A coolant reservoir in a foam jacket stands on a steel deck and has to be held down. Two of these pieces cross it from front to back, one near each end, so we need 3,000 a year.

Heights are from the deck's top; lengths from the middle of the jacket. The jacket is 236 mm deep and 132 mm high when free. Its top layer is 12 mm of soft closed-cell foam, which may be squeezed by up to a third to keep the reservoir from shifting. The deck has M4 clinch nuts at 130 mm to front and rear, screwed from above. Walls stand at least 139 mm from the middle at both ends, but the rear one, which is fitted after these pieces, has a lip 70 mm up that comes in to 130 mm, over the rear screws. The cover is at 142 mm.

Worst case is a 3 g knock with the reservoir full: 50 N upwards on each piece. The foam sweats, so expect damp.

This is a hold-down that should never need adjusting, so its height alone sets the pressure on the foam. I bend a strip of galvanised steel, 12 mm wide and 3 mm thick, into a hat shape. The underside of its top lies 129 mm above the deck, 3 mm less than the free jacket, which squeezes the 12 mm layer by a quarter. The legs just touch the jacket at front and rear and keep it in place lengthways.

The feet reach 136 mm from the middle, at least 3 mm short of the walls, with 5 mm holes for M4 x 8 screws. The holes begin only 3.5 mm from the bends, so they are pierced after bending, which would otherwise draw them oval. When both feet are screwed down, the squeeze is right near the legs, and the top is stiff enough to keep most of it up in the middle.

A knock puts 25 N in each leg. From the leg to the edge of the screw's head is 6.5 mm, so the foot bends with 163 N·mm: 163 / (12 x 3² / 6) = 9 MPa, which this steel bears without yielding.

It is the top that sets the thickness. Spread along its 239 mm span, the 50 N bends it, even with the legs' help, with about 50 x 239 / 16 = 750 N·mm. That brings 750 / (12 x 3² / 6) = 42 MPa and a bow of about 0.6 mm, a fifth of the squeeze. A strip 1.21 mm thick would do for the feet, but its top would see some 250 MPa, at which this steel may yield. It would also bow up by some 9 mm, three times the squeeze, and so let go of the foam in the middle.

The part in OpenSCAD (millimetres):

```openscad
// Strap.

$fn = 96;

SIDES = [-1, 1];
T = 3;  // a thinner top would bow up off the foam in a knock
DECK = 332;  // top of the deck
CLEAR = 5;
JACKET = 12;
TANK = [184, 212, 108];
TANK_AT = [4, 169, DECK + JACKET];
TANK_TOP = TANK_AT.z + TANK.z;
STRAP_W = 12;
STRAP_Y = TANK.y / 2 + JACKET + 12;
STRAP_Z = TANK_TOP + 0.75 * JACKET;

leg = TANK.y / 2 + JACKET + T / 2;
top = STRAP_Z + T / 2 - DECK;
half = [[leg, top], [leg, T / 2], [STRAP_Y + 6, T / 2]];

function unit(v) = v / norm(v);
function left(v) = [-v.y, v.x];

// The arc round corner p, from direction u to direction v, d to the left of the middle line.
function bend(p, u, v, radius, d) =
    let (
        turn = atan2(u.x * v.y - u.y * v.x, u * v),
        s = sign(turn),
        centre = p + s * radius * (left(u) + left(v)) / (1 + u * v),
        start = atan2(u.y, u.x) + 90,
        steps = ceil($fn * abs(turn) / 360)
    )
    [for (i = [0:steps])
        let (a = start + turn * i / steps)
        centre - (s * radius - d) * [cos(a), sin(a)]];

// One edge of the strip, d to the left of the middle line.
function edge(points, radius, d) =
    let (
        n = len(points) - 1,
        dirs = [for (i = [0:n - 1]) unit(points[i + 1] - points[i])]
    )
    [
        points[0] + d * left(dirs[0]),
        for (i = [1:n - 1]) each bend(points[i], dirs[i - 1], dirs[i], radius, d),
        points[n] + d * left(dirs[n - 1])
    ];

module pierce(seats, d = CLEAR, reach = 5) {
    difference() {
        children();
        for (seat = seats)
            translate(seat) cylinder(d = d, h = 2 * reach, center = true);
    }
}

// A bent strip, by the corners of its middle line on the YZ plane.
module strip(points, width, t = T, r = T) {
    one = edge(points, r + t / 2, t / 2);
    other = edge(points, r + t / 2, -t / 2);
    rotate([90, 0, 90])
        linear_extrude(width, center = true)
            polygon(concat(one, [for (i = [len(other) - 1:-1:0]) other[i]]));
}

// The holes are pierced after bending.
pierce([for (s = SIDES) [0, s * STRAP_Y, 0]])
    strip(concat([for (i = [len(half) - 1:-1:0]) [-half[i].x, half[i].y]], half), STRAP_W);
```
